This intermediate gear takes torque from one pinion and passes it to a gearmotor's output gear, turning at 52 rpm on a fixed 3 mm hardened pin. From its lower face, which rests on a brass sleeve, a 12-tooth pinion (module 0.5, shifted +0.3) drives it at 9.5 mm centres from −0.25 to 2.4 mm, and it drives a 32-tooth gear (module 0.6, shifted −0.3) at 13.8 mm centres from 2.65 to 5.65 mm; all teeth are 20°. A 13 mm hub on the output axis passes beside it, and a fixed face above lies at 5.8 mm. At worst it carries 1.03 N·m, in grease. Production is 100,000 a year.

The centres settle the teeth: 26 of module 0.5 to take the torque, 14 of module 0.6 to pass it on. What is open is how to join them. A pressed joint would squeeze the running bore, and a hob would need more run-out than the 0.25 mm between the two meshes. I mould wheel and pinion as one piece.

The wheel is the harder worked: 1.03 N·m on 6.5 mm is 158 N, and 475 × √(158 / (2.4 × 6) × 1.46) gives about 1,900 MPa. Case-hardened 16MnCr5 stands that for occasional peaks.

The wheel is 13.7 mm across and clears the output hub by about 0.4 mm. Its 2.4 mm face stops level with the driving pinion's end. The pinion runs on to 5.65 mm, which leaves 0.15 mm of end play. After hardening, the bore is ground to 3.05 mm for a free fit on the pin.

The part in build123d (millimetres):

```python
"""Gear C."""

import math
from typing import NamedTuple
from build123d import *

class Gear(NamedTuple):
    module: float
    teeth: int
    shift: float = 0
    helix: float = 0

    @property
    def pitch_r(self):
        return self.module * self.teeth / 2 / math.cos(math.radians(self.helix))

    @property
    def tip_r(self):
        return self.pitch_r + self.module * (1 + self.shift)

    @property
    def root_r(self):
        return self.tip_r - 2.25 * self.module


pressure_angle, backlash, tooth_chamfer = 20, 0.03, 0.15  # backlash of each gear
worm_module, worm_pitch_d = 0.4, 5
lead_angle = math.degrees(math.atan(worm_module / worm_pitch_d))  # 4.6 degrees: it locks at rest, though vibration can make it creep
wheels = {"A": Gear(worm_module, 28, helix=lead_angle), "B": Gear(0.5, 23, -0.3), "C": Gear(0.5, 26, -0.3), "output": Gear(0.6, 32, -0.3)}
pinions = {"A": Gear(0.5, 12, 0.3), "B": Gear(0.5, 12, 0.3), "C": Gear(0.6, 14, 0.3)}
drives_next = {"A": "B", "B": "C", "C": "output"}
face = {"A": 2.4, "B": 2.2, "C": 2.4, "output": 3}
wheel_gap = 0.25
pinion_length = {n: face[n] + wheel_gap + face[after] for n, after in drives_next.items()}
gear_play = 0.05  # on the pin
pin_d = 3


def polar(r, degrees):
    return r * math.cos(math.radians(degrees)), r * math.sin(math.radians(degrees))


def half_section(points):
    """A turned outline of (radius, z) points, to revolve about z."""
    with BuildSketch(Plane.XZ) as section:
        with BuildLine():
            Polyline(*points, close=True)
        make_face()
    return section.sketch


def tooth_gaps(gear):
    """The involute gaps of a gear, the first on +x."""
    alpha = math.radians(pressure_angle)
    base_r = gear.pitch_r * math.cos(alpha)
    width = gear.module * (math.pi / 2 - 2 * gear.shift * math.tan(alpha)) + backlash

    def half_angle(r):
        roll = math.acos(min(base_r / r, 1))
        return math.degrees(width / 2 / gear.pitch_r + math.tan(roll) - roll - math.tan(alpha) + alpha)

    low, high = gear.root_r + 0.25 * gear.module, gear.tip_r + 0.1 * gear.module
    radii = [low + (high - low) * k / 6 for k in range(7)]
    with BuildSketch() as gap:
        with BuildLine():
            left = Spline(*[polar(r, half_angle(r)) for r in radii])
            right = Spline(*[polar(r, -half_angle(r)) for r in radii])
            ThreePointArc(left @ 0, (gear.root_r, 0), right @ 0)
            ThreePointArc(left @ 1, (high, 0), right @ 1)
        make_face()
    with BuildSketch() as gaps:
        with PolarLocations(0, gear.teeth):
            add(gap.sketch)
    return gaps.sketch


def bored(bore, length, mouth):
    """The inside of a gear's half section, from its top down to z = 0."""
    return [(bore / 2 + mouth, length), (bore / 2, length - mouth), (bore / 2, mouth), (bore / 2 + mouth, 0)]


def chamfered_tip(r, z, way=1):
    """The outer corner of a gear's half section at its upper end (1) or its lower end (-1)."""
    return [(r, z - way * tooth_chamfer), (r - tooth_chamfer, z)][::way]


stock = 0
n = "C"
stock = stock

wheel_r, pinion_r, length = wheels[n].tip_r, pinions[n].tip_r, pinion_length[n]
outside = [(wheel_r, 0), *chamfered_tip(wheel_r, face[n]), (pinion_r, face[n]), *chamfered_tip(pinion_r, length)]
with BuildPart() as gear:
    revolve(half_section(outside + bored(pin_d + gear_play - 2 * stock, length, tooth_chamfer + stock)), Axis.Z)
    extrude(tooth_gaps(wheels[n]), face[n], dir=(0, 0, 1), mode=Mode.SUBTRACT)
    extrude(Plane.XY.offset(face[n]) * tooth_gaps(pinions[n]), length - face[n], dir=(0, 0, 1), mode=Mode.SUBTRACT)

result = gear.part
```
